- Holds the upper shells of a pool cleaner's two bodies apart, one at the front and one at the rear.
- Datum: the bolt's axis, midway between the shells. The facing walls are 63.3 mm apart on this axis, and each leans away by 1°, so that the gap widens upward.
- An M8 bolt runs through both walls, which have 8.5 mm holes, and through this part.
- Lifting the full cleaner by its outer ends with 450 N presses the shells together at the top: about 120 N on each spacer, besides the bolt's clamping.
- Wet with chlorinated water, and in the sun on deck.
- 3,000 a year.

This is a short strut with a bolt through it, so a length of tube does the job and needs no mould. PVC stands pool water and saws cleanly.

The outside is 19 mm and the bore 9 mm, which passes the M8 bolt with 0.5 mm a side. That leaves 220 mm² of section, and 120 N on it is only 0.55 MPa; the rest is there for the bolt's clamping.

Both ends are sawn 1° off square, in opposite directions, so that they lie flat on the leaning walls. Square ends would touch along one edge and dent the shells as the bolt is tightened. The spacer has to go in with its longer side up.

The part in CadQuery (millimetres):

```python
"""Top spacer. Its z runs along the bolt and its y points up; LEDGE_Z and SPACER_Z are heights on the cleaner."""

import math
import cadquery as cq

DRAFT = 1
BODY_X = 178  # middle of each body
BODY_HALF = 148
LEDGE_Z = 135
SPACER_Z = 229
SPACER_D = 19


def tan(degrees):
    return math.tan(math.radians(degrees))


def panel_x(z):
    """Outer face of a housing's end panel."""
    return BODY_HALF - (z - LEDGE_Z) * tan(DRAFT)


half = BODY_X - panel_x(SPACER_Z)
low = half - SPACER_D * tan(DRAFT)
high = half + SPACER_D * tan(DRAFT)

# the ends follow the draft of the housings
ends = (
    cq.Workplane("YZ")
    .workplane(offset=-SPACER_D)
    .polyline([(-SPACER_D, -low), (SPACER_D, -high), (SPACER_D, high), (-SPACER_D, low)])
    .close()
    .extrude(2 * SPACER_D)
)
spacer = (
    cq.Workplane("XY")
    .workplane(offset=-half - 1)
    .circle(SPACER_D / 2)
    .circle(4.5)
    .extrude(2 * half + 2)
    .intersect(ends)
)

result = spacer
```
